This wheel takes the second reduction of a servo's gear train. Its axis is also the motor's, so a fixed post that covers the motor pinion stands in its middle. Datum: the wheel's side toward the deck, z away from the deck.

1. Driver: hardened pinion, 11 teeth, module 0.3, 20 degrees, shift +0.45, at 9.25 mm centres, working between z = 0 and 2. Reduction 50:11, tooth force 42 N at stall, 800 rpm, greased.
2. Fixed post: 6 mm across, reaching to z = 3.05.
3. It must turn a hardened pinion that starts at z = 3.15. The pinion runs on a fixed 2 mm pin, which stands in the post, and carries the wheel. The pinion's end has 10 teeth, module 0.4, shift +0.38, turned to 4.6 mm across over 2.5 mm, up to a shoulder. Torque is 0.3 N m.
4. 100,000 a year.

A flat wheel would have to sit beyond the post and would add 3 mm to the train. A bell lets the teeth run beside the post while the crown grips the pinion beyond it.

The bell is 9 mm across and 5.65 mm high. Its 6.6 mm bore leaves 0.3 mm round the post and a 1.2 mm wall. The bore is 3.15 mm deep, so the floor clears the post by 0.1 mm. The crown is 2.5 mm thick, the full length of the pinion's stub.

Brass C360 turns quickly and yields to the steel stub, which is 0.03 mm tight in the broached hole. It also runs well against a hard pinion. With a form factor of 0.3, the 2 mm wide teeth see 42 / (2 × 0.3 × 0.3) = 230 MPa at stall. That is high for brass: half-hard C360 yields at about 310 MPa, so the teeth hold a stall, but its fatigue strength is only about 140 MPa, so frequent stalls can crack them at the root. Before production starts, sample servos must be stalled over and over until a tooth cracks, to show how many stalls the wheel bears. Being softer, this wheel will also wear before its steel partner.

The part in CadQuery (millimetres):

```python
"""Second wheel. A bell that covers the fixed post"""

import math
import cadquery as cq


class Gear:
    """Involute spur teeth."""

    def __init__(self, module, teeth, shift=0, addendum=1, pressure=20, backlash=0.02):
        self.module = module
        self.teeth = teeth
        self.shift = shift
        self.addendum = addendum
        self.pressure = pressure
        self.backlash = backlash

    @property
    def pitch_r(self):
        return self.module * self.teeth / 2

    @property
    def tip_r(self):
        return self.pitch_r + self.module * (self.addendum + self.shift)

    @property
    def root_r(self):
        return self.pitch_r - self.module * (1.25 - self.shift)


LEAD_IN = 0.2
SECOND_WHEEL = Gear(0.3, 50, -0.1, backlash=0.04)
SECOND_PINION = Gear(0.4, 10, 0.38)
SECOND_W = 2
SECOND_STUB_D = 4.6
STUB_ROOT_GAP = 0.08
STUB_LEAD_IN = 0.15
STUB_PRESS = 0.03
BELL_D, BELL_BORE, BELL_DEPTH, SECOND_STUB_L = 9, 6.6, 3.15, 2.5
BELL_H = BELL_DEPTH + SECOND_STUB_L


def toothed(gear, tip_r=None, root_r=None):
    """The outline of a gear, with a tooth on +x."""
    tip_r, root_r = tip_r or gear.tip_r, root_r or gear.root_r
    pressure = math.radians(gear.pressure)
    base_r = gear.pitch_r * math.cos(pressure)
    thick = gear.module * (math.pi / 2 + 2 * gear.shift * math.tan(pressure)) - gear.backlash

    def half_angle(r):
        roll = math.acos(min(base_r / r, 1))
        return thick / (2 * gear.pitch_r) + math.tan(pressure) - pressure - math.tan(roll) + roll

    def at(r, angle):
        return r * math.cos(angle), r * math.sin(angle)

    pitch, middle_r = 2 * math.pi / gear.teeth, (root_r + tip_r) / 2
    outline = cq.Workplane("XY").moveTo(*at(root_r, -half_angle(root_r)))
    for middle in (k * pitch for k in range(gear.teeth)):
        outline = (
            outline
            .threePointArc(at(middle_r, middle - half_angle(middle_r)), at(tip_r, middle - half_angle(tip_r)))
            .threePointArc(at(tip_r, middle), at(tip_r, middle + half_angle(tip_r)))
            .threePointArc(at(middle_r, middle + half_angle(middle_r)), at(root_r, middle + half_angle(root_r)))
            .threePointArc(at(root_r, middle + pitch / 2), at(root_r, middle + pitch - half_angle(root_r)))
        )
    return outline.close()


def socket(pinion, stub_d, tip_press, flank_press, root_gap):
    """Teeth, outer and inner radius of the hole that takes a pinion's stubs."""
    teeth = Gear(
        pinion.module, pinion.teeth, pinion.shift, pinion.addendum, pinion.pressure, pinion.backlash + flank_press
    )
    return teeth, (stub_d - tip_press) / 2, pinion.root_r + root_gap


SECOND_SOCKET = socket(SECOND_PINION, SECOND_STUB_D, STUB_PRESS, STUB_PRESS, STUB_ROOT_GAP)

mouth_r = SECOND_SOCKET[2] + STUB_LEAD_IN
bell = cq.Workplane("XY").circle(BELL_D / 2).extrude(BELL_H).faces(">Z").edges().chamfer(LEAD_IN)
bore = cq.Workplane("XY").circle(BELL_BORE / 2).extrude(BELL_DEPTH)
mouth = cq.Solid.makeCone(0, mouth_r, mouth_r, pnt=cq.Vector(0, 0, BELL_H - mouth_r))

result = (
    toothed(SECOND_WHEEL)
    .extrude(SECOND_W)
    .union(bell)
    .cut(bore)
    .cut(toothed(*SECOND_SOCKET).extrude(BELL_H))
    .cut(cq.Workplane(obj=mouth))
)
```
